A small motor drives a roller brush by a toothed belt, and this part holds it on the brush housing. Take the top of the inner housing boss as zero, x towards the belt and z up.

Two bosses for 3.5 mm tapping screws stand at x = 0 and 26. The roller's axis is 36 mm below them, and the belt needs 61.5 mm between centres, with some adjustment for tension. The belt's middle is at x = 59. The motor is 36 mm across and 57 long, with a 13 mm front boss, two M3 holes 25 mm apart and a 20 mm shaft; it lies over the housing. The belt case has two spacers that end at x = 45.5, at y = ±15.5 and z = 8, for M3 screws from outside.

The belt pulls down with up to 60 N. Dusty air. 1,000 a year.

One angle of 1.52 mm steel does it: a foot on the two bosses and an upright 40 mm wide for the motor. It is laser-cut, bent once and zinc-plated, with no tool to pay for.

The belt pulls about 14 mm outside the middle of the upright, so 60 N makes 0.85 N m. At the height of the motor's screws 20 mm of width is left, with a section modulus of 7.7 mm³, and the stress is about 110 MPa.

The foot carries more. The belt pulls 33 mm outside the outer boss, so 60 N makes 2.0 N m there. Beside the screw hole 36 mm of width is left, with a section modulus of 13.9 mm³, and the stress is about 143 MPa. The softest mild sheet may yield at that, so the steel must have a yield point of at least 235 MPa, as S235 has; the margin is then 1.6.

The motor's screws sit in upright slots with 2 mm of travel, to tension the belt. The opening for its front boss is 13.2 mm wide and runs out at the top edge, so the motor drops in from above. It clears the heads of the foot's screws.

The belt case screws straight into M3 threads in the sheet, about three turns each, so no nuts are needed behind the plate.

The model, in FreeCAD:

```python
"""Brush motor mount. z = 0 lies on the housing's bosses; x = 0 is the roller's middle, 43 mm inward of the inner boss."""

import math

import FreeCAD as App
import Part
from FreeCAD import Vector

SHEET = 1.52  # steel sheet of the light brackets
CLEAR = {2: 2.4, 3: 3.4, 4: 4.5, 5: 5.5, 6: 6.6}  # clearance holes, by thread
MOUNT_BOSSES, MOUNT_Z, MOUNT_X, MOUNT_W = (43, 69), 36, 87, 40
BELT_CENTRES = 61.53
CASE_SCREWS = [(-15.5, 44), (15.5, 44)]
BRUSH_MOTOR_BOSS = 13
BRUSH_MOTOR_PITCH = 25


def bent_strip(start, x, top, t, width):
    """A sheet that runs along x from start, then is bent square up to top at x; the inside radius is t."""
    y = -width / 2
    cx, cz = x - t, 2 * t  # the bend's axis

    def bend(r):
        d = r * math.sqrt(0.5)
        return Part.Arc(Vector(cx, y, cz - r), Vector(cx + d, y, cz - d), Vector(cx + r, y, cz)).toShape()

    def line(a, b):
        return Part.LineSegment(Vector(a[0], y, a[1]), Vector(b[0], y, b[1])).toShape()

    wire = Part.Wire([
        line((start, 0), (cx, 0)),
        bend(2 * t),
        line((x + t, cz), (x + t, top)),
        line((x + t, top), (x, top)),
        line((x, top), (x, cz)),
        bend(t),
        line((cx, t), (start, t)),
        line((start, t), (start, 0)),
    ])
    return Part.Face(wire).extrude(Vector(0, width, 0))


def upright_slot(y, z, centres, width):
    """A cutter through the upright sheet: a slot along z, centred on (y, z)."""
    x, r = MOUNT_X - 1, width / 2
    low, high = z - centres / 2, z + centres / 2
    wire = Part.Wire([
        Part.LineSegment(Vector(x, y + r, low), Vector(x, y + r, high)).toShape(),
        Part.Arc(Vector(x, y + r, high), Vector(x, y, high + r), Vector(x, y - r, high)).toShape(),
        Part.LineSegment(Vector(x, y - r, high), Vector(x, y - r, low)).toShape(),
        Part.Arc(Vector(x, y - r, low), Vector(x, y, low - r), Vector(x, y + r, low)).toShape(),
    ])
    return Part.Face(wire).extrude(Vector(SHEET + 2, 0, 0))


MOTOR_UP = BELT_CENTRES - MOUNT_Z

top = MOTOR_UP + 12
mount = bent_strip(MOUNT_BOSSES[0] - 7, MOUNT_X, top, SHEET, MOUNT_W)
corners = [
    e for e in mount.Edges
    if e.CenterOfMass.z > top - 0.01 and abs(e.CenterOfMass.y) > MOUNT_W / 2 - 0.01
]
mount = mount.makeFillet(6, corners)

cutters = [Part.makeCylinder(2, 3 * SHEET, Vector(x, 0, -SHEET)) for x in MOUNT_BOSSES]
# slots, to tighten the belt
for y in (-BRUSH_MOTOR_PITCH / 2, BRUSH_MOTOR_PITCH / 2):
    cutters.append(upright_slot(y, MOTOR_UP - 0.5, 2, CLEAR[3]))
cutters.append(upright_slot(0, MOTOR_UP + 8.5, 20, BRUSH_MOTOR_BOSS + 0.2))
for y, z in CASE_SCREWS:
    cutters.append(Part.makeCylinder(1.5, SHEET + 2, Vector(MOUNT_X - 1, y, z - MOUNT_Z), Vector(1, 0, 0)))  # M3

result = mount.cut(cutters).removeSplitter()
Part.show(result)
```
